Two sheet-metal hoods meet on top of a wire feeder, and something must close the joint and hold both edges down.

- The hoods are 184 mm long and 1.5 mm thick. Their edges lie 3 mm either side of the joint's centre line, level with each other, on a steel flange 172 mm long.
- The feeder's end walls, 2 mm thick, stand flush with the hoods' ends and 0.3 mm below their undersides.
- The flange has two M4 nuts on the centre line, 78 mm either side of the middle.
- The edges have no holes, so they are held by clamping alone.
- Grinding dust and spatter fall from above, and hands touch it whenever the feeder is opened.
- 300 a year.

A flat strip closes the gap and clamps both edges with two M4 screws in the nuts that are already there. It is 2 mm 6061, laser-cut and unpainted, so handling wears off no paint.

At 20 mm wide it covers the 6 mm gap and, inside its broken edges, grips (20 − 6) / 2 − 0.3 = 6.7 mm of each hood. Under each end of the strip, over the end wall, a slot 6 mm wide and 1.5 + 0.3 = 1.8 mm high stays open to the side. A strip 180 mm long would leave the wall's whole 2 mm bare in front of it, and dust that heaps up there could spill through into the feeder. So the strip is 183 mm long. It covers 1.5 mm of each wall's 2 mm, and what falls from above lands that far outside the slots' inner ends. It stops 0.5 mm short of the hoods, while the screws let it shift by only (4.5 − 4) / 2 = 0.25 mm, which still leaves at least 1.5 − 0.25 = 1.25 mm of each wall covered.

Two 4.5 mm holes, 156 mm apart, pass the M4 screws. The corners are R 2 for hands. Laser cutting leaves a burr that could cut them whenever the feeder is opened, so all edges are broken by 0.3 mm on both faces, the holes' too, before the strip is fitted. It is the same both ways round and either side up.

CAD program (CadQuery, mm):

```python
"""Ridge strip."""

import cadquery as cq

CLEAR = {3: 3.4, 4: 4.5, 5: 5.5, 6: 6.6, 8: 9, 10: 11, 12: 13.5, 16: 17.5}

FEEDER_L = 184
CHASSIS_T = 2
RIDGE_W = 20
RIDGE_GAP = 0.5  # from each end of the strip to the hoods' ends
RIDGE_EDGE = 0.3  # takes off the laser's burr, for hands
RIDGE_SCREWS = [(-78, 0), (78, 0)]

result = (
    cq.Workplane("XY")
    .rect(FEEDER_L - 2 * RIDGE_GAP, RIDGE_W)
    .extrude(CHASSIS_T)
    .edges("|Z")
    .fillet(2)
    .cut(cq.Workplane("XY").pushPoints(RIDGE_SCREWS).circle(CLEAR[4] / 2).extrude(CHASSIS_T))
    .faces("|Z")
    .edges()
    .chamfer(RIDGE_EDGE)  # both faces, with the holes
)
```
